- Backs the ribs of a mobile robot's 19 mm aluminium deck, which carries 300 kg, and rests on four supports.
- Datum: deck centre, front negative y. Everything is mirrored about x = 0.
- Outline: 560 × 790 mm, corners R70, front bowed to R1,250.
- Deck pockets between ribs, corners R12, from (x, y) to (x, y): (5, 200)–(200, 374); (5, 19)–(166, 171); (5, −75)–(166, −13); (5, −131)–(94, −85); (5, −286)–(140, −155); (164, −298)–(262, −155); (176, 26)–(262, 124); (178, −129)–(262, −13).
- M8 deck bolts: (120, −94.5), (151, −135.5), (191, 142), (222, 183).
- M5 threads in the deck: x 0 and 270 at y −222, 0 and 222; (225, 350); (200, −345).
- Three aluminium bars, 16 mm wide and 10 mm high, cross the frame's underside over its full width at y −222, 0 and 222. Their nine M5 screws pass up through the frame into the deck.
- Cable port: x ±78, y −360 to −313. Round openings of 18 mm at x 148, y −314.
- Light weight matters. 300 a year.

Metal helps only where the deck has ribs, so the frame repeats the sixteen pockets as openings and keeps the rest. That saves about 5 kg against a full plate. At 7.94 mm it brings the depth over the ribs from 19 to 27 mm.

Thirteen 5.5 mm holes meet the deck's threads, and the screws clamp both plates together. At two of the holes on the centreline the rib is only 10 mm wide, which leaves little more than 2 mm on either side. That is the weakest place in the part.

Eight 9 mm holes pass the deck bolts down to the supports. The cable port is cut larger than the deck's, 176 × 62 mm, and the round openings are 26 mm, so no edge of this plate shows in them or catches a plug.

It is 6061-T6, like the deck, laser-cut, drilled and powder-coated.

The model, in CadQuery:

```python
"""Deck frame."""

import math
import cadquery as cq

PLATE_T = 7.94
CLEAR = {3: 3.4, 4: 4.5, 5: 5.5, 6: 6.6, 8: 9}
SIDES = (1, -1)


def both(*points):
    """Each point on the left and on the right."""
    return [(side * x, y) for x, y in points for side in (SIDES if x else (1,))]


LENGTH, WIDTH, CORNER_R, BOW_R = 790, 560, 70, 1250
FRONT_HEAD, REAR_HEAD, BOLT_PAIR = (135.5, -115), (206.5, 162.5), (31, 41)
DECK_BOLTS = both(*[(x + k * lean * BOLT_PAIR[0] / 2, y + k * BOLT_PAIR[1] / 2) for (x, y), lean in ((FRONT_HEAD, -1), (REAR_HEAD, 1)) for k in SIDES])
PORT_HALF = 78
PORT_REAR = -313
NOTCH_Y = -360
EYES, EYE_D = both((148, -314)), 18
POCKETS = [(5, 200, 200, 374), (5, 19, 166, 171), (5, -75, 166, -13), (5, -286, 140, -155), (164, -298, 262, -155),
           (176, 26, 262, 124), (178, -129, 262, -13), (5, -131, 94, -85)]  # x0, y0, x1, y1 on each side
POCKET_R = 12
BAR_Y = (-222, 0, 222)
BAR_SCREW_X = (-270, 0, 270)
BAR_SCREWS = [(x, y) for y in BAR_Y for x in BAR_SCREW_X]
FRAME_SCREWS = both((225, 350), (200, -345))  # with the bars' screws they make deck and frame one section


def plan():
    """The body's outline: straight sides and rear, a bowed front, round corners."""
    x, bow_y, r = WIDTH / 2 - CORNER_R, BOW_R - LENGTH / 2, CORNER_R
    turn = math.asin(x / (BOW_R - CORNER_R))
    front_y, rear_y = bow_y - (BOW_R - CORNER_R) * math.cos(turn), LENGTH / 2 - CORNER_R
    tip_x, tip_y = x + r * math.sin(turn), front_y - r * math.cos(turn)
    return (
        cq.Workplane("XY")
        .moveTo(-tip_x, tip_y)
        .threePointArc((0, -LENGTH / 2), (tip_x, tip_y))
        .radiusArc((x + r, front_y), -r)
        .lineTo(x + r, rear_y)
        .radiusArc((x, rear_y + r), -r)
        .lineTo(-x, rear_y + r)
        .radiusArc((-x - r, rear_y), -r)
        .lineTo(-x - r, front_y)
        .radiusArc((-tip_x, tip_y), -r)
        .close()
    )


def patch(x0, y0, x1, y1, radius):
    """A round-cornered block, as thick as the plate, between two corners."""
    return (
        cq.Workplane("XY")
        .center((x0 + x1) / 2, (y0 + y1) / 2)
        .rect(abs(x1 - x0), abs(y1 - y0))
        .extrude(PLATE_T)
        .edges("|Z")
        .fillet(radius)
    )


frame = plan().extrude(PLATE_T)
for x0, y0, x1, y1 in POCKETS:
    for side in SIDES:
        frame = frame.cut(patch(side * x0, y0, side * x1, y1, POCKET_R))
frame = frame.cut(patch(-PORT_HALF - 10, NOTCH_Y - 4, PORT_HALF + 10, PORT_REAR + 11, 6))

result = (
    frame.faces(">Z")
    .workplane(origin=(0, 0, 0))
    .pushPoints(EYES)
    .hole(EYE_D + 8)
    .pushPoints(DECK_BOLTS)
    .hole(CLEAR[8])
    .pushPoints(BAR_SCREWS + FRAME_SCREWS)
    .hole(CLEAR[5])
)
```
